A robot's wrist block swings between two prongs; one holds a reducer, the other needs a hollow pivot. Distances run outward from the block's middle. The prong reaches from 113 to 145 mm, with a 190 bore and sixteen M8 threads on a 210 circle. The block's ball bearing, 70 x 110 x 20, sits at 55 to 75, and beside it, to 82, a shaft seal for 80. A drive shaft runs through the pivot in two taper roller bearings 55 across and 17 wide, at 72 to 89 and 135 to 152. A gear hub of 46 turns inside up to 68. A plate of 88 with six M6 screws on a 72 circle closes the outer bearing over a 1 mm shim. Gears turn beyond 170. The pivot bears up to 10 kN across its axis; 30 are needed a year.

Ball bearing, seal, taper bearings and prong must all share one axis, so I turn the pivot from one C45 bar and grind the seats for bearing and seal.

Outside, it steps from 70 for the bearing to 80 for the seal, then to a pilot of 189.9 in the prong and a flange of 230 x 14 with sixteen 9 mm holes. The load acts 70 from the root of the 80 neck. There 10,000 x 70 / 39,000 = 18 MPa, with the 55 bore taken out.

Inside, the bore is 49 up to 72, which clears the gear's hub by 1.5 all round and leaves a shoulder for the first taper bearing. From there a 55 bore holds both. It ends at 151, so the outer bearing stands 1 proud. The shim fills that height, and its thickness sets the play.

A recess of 90 takes the closing plate, and its floor has the six M6 threads.

The part in FreeCAD (millimetres):

```python
"""Trunnion."""

import math
import FreeCAD as App
import Part
from FreeCAD import Vector

Z = Vector(0, 0, 1)
TIGHT = 0.02  # press fits on ground seats, on the shaft
ROOMY = 0.1
CLEAR = {3: 3.4, 4: 4.5, 5: 5.5, 6: 6.6, 8: 9, 10: 11, 12: 13.5, 16: 17.5, 20: 22}


def ring(centre, pcd, count, start=0):
    angles = [math.radians(start + k * 360 / count) for k in range(count)]
    return [centre + Vector(math.cos(a), math.sin(a), 0) * (pcd / 2) for a in angles]


def moved(points, way):
    return [p + way for p in points]


def rod(start, way, d, length):
    return Part.makeCylinder(d / 2, length, start, way)


def stepped(start, steps, edge, outside):
    """Corners (radius, z) of steps (diameter, up to z), with a lead-in on each edge that stands out."""
    corners, sign = [], 1 if outside else -1
    for k, (d, end) in enumerate(steps):
        r = d / 2
        first = k == 0 or sign * (d - steps[k - 1][0]) > 2 * edge
        last = k == len(steps) - 1 or sign * (d - steps[k + 1][0]) > 2 * edge
        corners += [(r - sign * edge, start), (r, start + edge)] if first else [(r, start)]
        corners += [(r, end - edge), (r - sign * edge, end)] if last else [(r, end)]
        start = end
    return corners


def turn(start, outside, inside, edge=0.5):
    """A round piece along z: steps (diameter, up to z) outside and inside."""
    corners = stepped(start, outside, edge, True) + stepped(start, inside, edge, False)[::-1]
    points = [Vector(r, 0, z) for r, z in corners]
    profile = Part.Face(Part.makePolygon(points + points[:1]))
    return profile.revolve(Vector(0, 0, 0), Z, 360)


def drill(shape, points, out, d, depth):
    return shape.cut([rod(p, -out, d, depth) for p in points])


BEARINGS = {  # bore, outside, width, grams, name
    "6003": (17, 35, 10, 40, "ball bearing 6003-2RS"),
    "6004": (20, 42, 12, 70, "ball bearing 6004-2RS"),
    "6007": (35, 62, 14, 155, "ball bearing 6007-2RS"),
    "6010": (50, 80, 16, 260, "ball bearing 6010-2RS"),
    "6011": (55, 90, 18, 390, "ball bearing 6011, open"),
    "6014": (70, 110, 20, 600, "ball bearing 6014-2RS"),
    "61852": (260, 320, 28, 4800, "ball bearing 61852, sealed"),
    "32014": (70, 110, 25, 840, "taper roller bearing 32014 X"),
    "32006": (30, 55, 17, 170, "taper roller bearing 32006 X"),
    "3206": (30, 62, 23.8, 290, "double-row angular contact ball bearing 3206"),
    "22208": (40, 80, 28, 570, "sealed spherical roller bearing BS2-2208-2RS"),
}
HUB_SEAL = (80, 110, 7)  # shaft seal: bore, outside, width
KNUCKLE_SEAT = 72
FORK_Y = 145
KNUCKLE_Y = 82
KNUCKLE_SEAL_Y = KNUCKLE_Y - HUB_SEAL[2]
KNUCKLE_BEARING_Y = KNUCKLE_SEAL_Y - BEARINGS["6014"][2]
DISC_D = 230
DISC_PILOT = 190
DISC_PCD = 210
DISC_T = 14
DISC_SCREWS = (16, 11.25)
DISC_END = FORK_Y + DISC_T
TRAIN_Y = FORK_Y + 25
TRAIN_W = 18
STUB_END = TRAIN_Y + TRAIN_W
MAIN_SEAT = BEARINGS["32006"][1]
HUB_D = 46
HUB_L = 36
HUB_START = STUB_END - HUB_L  # outer face of the outer taper bearing
RETAINER_D = 88
RETAINER_SHIM_T = 1
RETAINER_HOLES = ring(Vector(0, 0, 0), 72, 6)

floor = HUB_START - RETAINER_SHIM_T
trunnion = turn(
    KNUCKLE_BEARING_Y,
    [(70 + TIGHT, KNUCKLE_SEAL_Y), (HUB_SEAL[0], FORK_Y - 10), (DISC_PILOT - ROOMY, FORK_Y), (DISC_D, DISC_END)],
    [(HUB_D + 3, KNUCKLE_SEAT), (MAIN_SEAT, floor), (RETAINER_D + 2, DISC_END)],
)
trunnion = drill(trunnion, moved(RETAINER_HOLES, Z * floor), Z, 6, 11)
trunnion = drill(trunnion, ring(Z * FORK_Y, DISC_PCD, *DISC_SCREWS), -Z, CLEAR[8], DISC_T)

result = trunnion
Part.show(result)
```
